Please design the mouth of a 480 V cord connector. It admits the plug, gives plug and lid a rim to seal on, and holds the lugs of either one's locking ring.

Measure forward from the joint with the front housing; clock positions are seen from the front.

- Housing: a spigot 72 mm across and 12 mm long, with a 12.4 mm wide ridge at 6 o'clock reaching 41.1 mm from the axis. The hinge bracket's 3 mm cheeks, 36 mm over their outsides, end at the joint at 12 o'clock.
- Plug: shroud 63.4 mm across; key 6 mm wide at 6 o'clock, reaching 38.2 mm.
- Lid gasket: meets the rim at 16.5 mm, on radii of 31.6 to 36 mm, and 6.3 mm further out at 6 o'clock.
- Lugs: two, 22 mm wide, 81.4 mm apart between their tips, entering at 1 and 7 o'clock and turning clockwise. They need a 79 mm mouth with ramps 89 mm across, and pull up 6.5 to 8.5 mm behind the rim.

Each lug pulls forward with up to 150 N on 14 mm of its width. Outdoors, IP67; 20,000 a year.

The keyway decides the seal. It reaches 39 mm from the axis and the round mouth ends at 39.5 mm, so a circular bead outside it would have 0.5 mm. The bead therefore follows a 33.7 mm inner radius, leaves it on two tangents and passes the keyway at 40 to 41.3 mm, on a ridge in a gap between the ramps.

The ramps climb 13 mm a turn, under 3 degrees, so friction holds a tightened ring. Their full working face lies 6.2 to 9.9 mm behind the bead's crest, which covers the lugs' range. A 15 degree lead-in catches the lugs. Each ramp is 3 mm thick: 150 × 3.1 × 6 / (14 × 3²) = 22 MPa at its root, to be tested in moist nylon.

PA6 V0 insulates, resists flame and welds. The mould parts along the ramps, so no parting line crosses the bead. As moulded, the socket ends in a land 2.6 mm long and 0.3 mm tight, which melts to seal the joint. Two cheeks continue the hinge bracket.

The part in build123d (millimetres):

```python
"""Mouth collar. Sealing rim and bayonet ramps. Origin on the rear face.

Names that end in _Z count from a plane 48.5 behind that face.
Drawn as welded; for the mould, as_moulded = True gives the socket its land.
"""

from math import cos, radians, tan
from build123d import *

DRAFT = 0.5
SLOPE = tan(radians(DRAFT))
WALL = 3
PLAY = 0.2
WELL_R, KEYWAY_W, KEYWAY_DEPTH = 32.6, 8, 39  # for a shroud of 63.4, whose key is 6 wide and ends up to 38.2 from the axis
MOUTH_Z = 65
FLOOR_Z = 12
WELD_TIGHT, WELD_L, WELD_PLAY, NOSE_L, NOSE_ANGLE = 0.3, 2.6, 0.02, 2, 22.5
NECK_R = 28.6
COLLAR_Z = 48.5
SEAM_FLANGE_R = 36.8
LAP_R, LAP_W, LAP_DEPTH, LAP_L = 36, 12.4, 41.1, 12  # the housing's weld spigot, which the collar's socket takes
BRACKET_W = 36
COLLAR_R, COLLAR_BEVEL, COLLAR_RIDGE_W, COLLAR_RIDGE_DEPTH = 79 / 2, 1.2, 17, 43.4
CHEEK_Y, NEAR_CHEEK_L = 40.5, 8
FAR_CHEEK_L = 5.5  # a lug passes in front of it
RAMP_R, RAMP_Z, RAMP_LEAD, RAMP_END = 89 / 2, 58.5, 13, -71  # RAMP_Z: over the middle of a locked lug; lead: mm a turn
RAMP_ENTRY, LEAD_IN_SPAN, LEAD_IN_ANGLE = 39, 8, 15
RIDGE_Z, RIM_Z, BEAD_R, BEAD_W = 60, 63, 33.7, 1.3
LOBE_Y, LOBE_ANGLE = 33, 36  # bead and gasket swing out round the keyway
LUG_ANGLE = 22
SUB = Mode.SUBTRACT


def turned(*profile, angle=360):
    """A profile of (r, z) revolved about Z."""
    with BuildPart() as body:
        with BuildSketch(Plane.XZ):
            Polygon(*profile, align=None)
        revolve(axis=Axis.Z, revolution_arc=angle)
    return body.part


def rounded(body, z, radius):
    """The body with its edges at height z rounded."""
    return body.fillet(radius, body.edges().filter_by(lambda e: e.bounding_box().size.Z < 0.01 and abs(e.center().Z - z) < 0.01))


def cone(r, z0, z1, draft=DRAFT, edge=0):
    """A round of radius r at z0 that narrows toward z1, where its edge may be rounded."""
    body = turned((0, z0), (r, z0), (r - abs(z1 - z0) * tan(radians(draft)), z1), (0, z1))
    return rounded(body, z1, edge) if edge else body


def drafted(outline, z0, z1, draft=DRAFT):
    """An outline at z0 that narrows toward z1."""
    with BuildPart() as body:
        extrude(outline, abs(z1 - z0), taper=draft)
    return Pos(0, 0, z0) * (body.part if z1 > z0 else body.part.mirror(Plane.XY))


def block(x0, x1, y0, y1, z0, z1, corner=0, draft=DRAFT):
    """A rectangle at z0 that narrows toward z1."""
    with BuildSketch() as outline:
        with Locations(((x0 + x1) / 2, (y0 + y1) / 2)):
            RectangleRounded(x1 - x0, y1 - y0, corner) if corner else Rectangle(x1 - x0, y1 - y0)
    return drafted(outline.sketch, z0, z1, draft)


def keyed(r, width, depth, z0, z1, corner=1.5, draft=DRAFT):
    """A round with a ridge at 6 o'clock."""
    return cone(r, z0, z1, draft) + block(-width / 2, width / 2, -depth, 0, z0, z1, corner, draft)


def helical(r0, r1, start, span, low, high):
    """A flange that climbs with the ramps. Low and high count from their working face, which is z = 0 at LUG_ANGLE."""
    with BuildPart() as body:
        with BuildLine():
            Helix(RAMP_LEAD, RAMP_LEAD * span / 360, r1)
        with BuildSketch(Plane.XZ):
            Polygon((r0, low), (r1, low), (r1, high), (r0, high), align=None)
        sweep(is_frenet=True)
    return Pos(0, 0, RAMP_LEAD * (start - LUG_ANGLE) / 360) * Rot(0, 0, start) * body.part


def on_ramp(angle, z=0):
    """The plane of a lead-in that leaves the ramps' working face at this angle."""
    return Pos(0, 0, z + RAMP_LEAD * (angle - LUG_ANGLE) / 360) * Rot(0, 0, angle) * Rot(LEAD_IN_ANGLE, 0, 0)


def weld_lap(outline, z0, z1, play=0, land=False):
    """A shear weld's spigot. With play it is the socket as welded; with land, as moulded."""
    length, inset, draft = (WELD_L, WELD_TIGHT + play, 1) if land else (NOSE_L, 0, NOSE_ANGLE)
    step = z1 - length
    return outline(play, z0, step, 1) + outline(play - inset - (step - z0) * tan(radians(1)), step, z1, draft)


def collar_lap(out, z0, z1, draft):
    return keyed(LAP_R + out, LAP_W + 2 * out, LAP_DEPTH + out, z0, z1, 1.5 + out, draft)


def well():
    """Bore and keyway for the plug's shroud, to IEC 60309-2: one cut from the mouth to the floor."""
    return rounded(keyed(WELL_R, KEYWAY_W, KEYWAY_DEPTH, MOUTH_Z, FLOOR_Z), FLOOR_Z, 0.8)


def lobed(r, z0, z1, draft=DRAFT):
    """The line of the mouth's seal: a round of radius r, with two tangents to a lobe outside the keyway."""
    lobe = r - LOBE_Y * cos(radians(LOBE_ANGLE))
    right, left = (Vector(0, -1).rotate(Axis.Z, side * LOBE_ANGLE) for side in (1, -1))
    centre = Vector(0, -LOBE_Y)
    with BuildSketch() as outline:
        with BuildLine():
            ThreePointArc(right * r, (0, r), left * r)
            Line(left * r, centre + left * lobe)
            ThreePointArc(centre + left * lobe, (0, -LOBE_Y - lobe), centre + right * lobe)
            Line(centre + right * lobe, right * r)
        make_face()
    return drafted(outline.sketch, z0, z1, draft)


as_moulded = False

ramp, ridge, rim, mouth = (z - COLLAR_Z for z in (RAMP_Z, RIDGE_Z, RIM_Z, MOUTH_Z))
lead_in = on_ramp(RAMP_ENTRY - LEAD_IN_SPAN) * block(30, 50, 0, 12, 0, -4, draft=0)
with BuildPart() as collar:
    # band and key ridge
    add(rounded(turned((0, 0), (SEAM_FLANGE_R + PLAY, 0), (COLLAR_R - ridge * SLOPE, COLLAR_BEVEL), (COLLAR_R, ridge), (0, ridge)), COLLAR_BEVEL, 0.8))
    add(block(-COLLAR_RIDGE_W / 2, COLLAR_RIDGE_W / 2, -COLLAR_RIDGE_DEPTH, 0, ridge, 0, 1.5))
    # a tapered rim that leads the lugs on, and the sealing bead, unbroken round bore and keyway
    add(keyed(COLLAR_R, COLLAR_RIDGE_W, COLLAR_RIDGE_DEPTH, ridge, rim, draft=LEAD_IN_ANGLE))
    add(rounded(lobed(BEAD_R + BEAD_W, rim, mouth, 2) - lobed(BEAD_R, mouth, rim, 2), mouth, 0.4))
    with Locations((0, 0, ramp)), PolarLocations(0, 2):
        add(helical(COLLAR_R - 1.5, RAMP_R, RAMP_END, RAMP_ENTRY - RAMP_END, 0, WALL) - lead_in)
    # two cheeks in line with the hinge bracket's; the near one carries the end of a ramp
    for x, length in ((-BRACKET_W / 2, NEAR_CHEEK_L), (BRACKET_W / 2 - WALL, FAR_CHEEK_L)):
        add(block(x, x + WALL, NECK_R, CHEEK_Y, length, 0))
    add(Pos(0, 0, -COLLAR_Z) * well(), mode=SUB)
    add(cone(WELL_R + 0.7, rim, rim - 1.5, 35), mode=SUB)
    add(weld_lap(collar_lap, 0, LAP_L, WELD_PLAY, as_moulded), mode=SUB)

result = collar.part
```
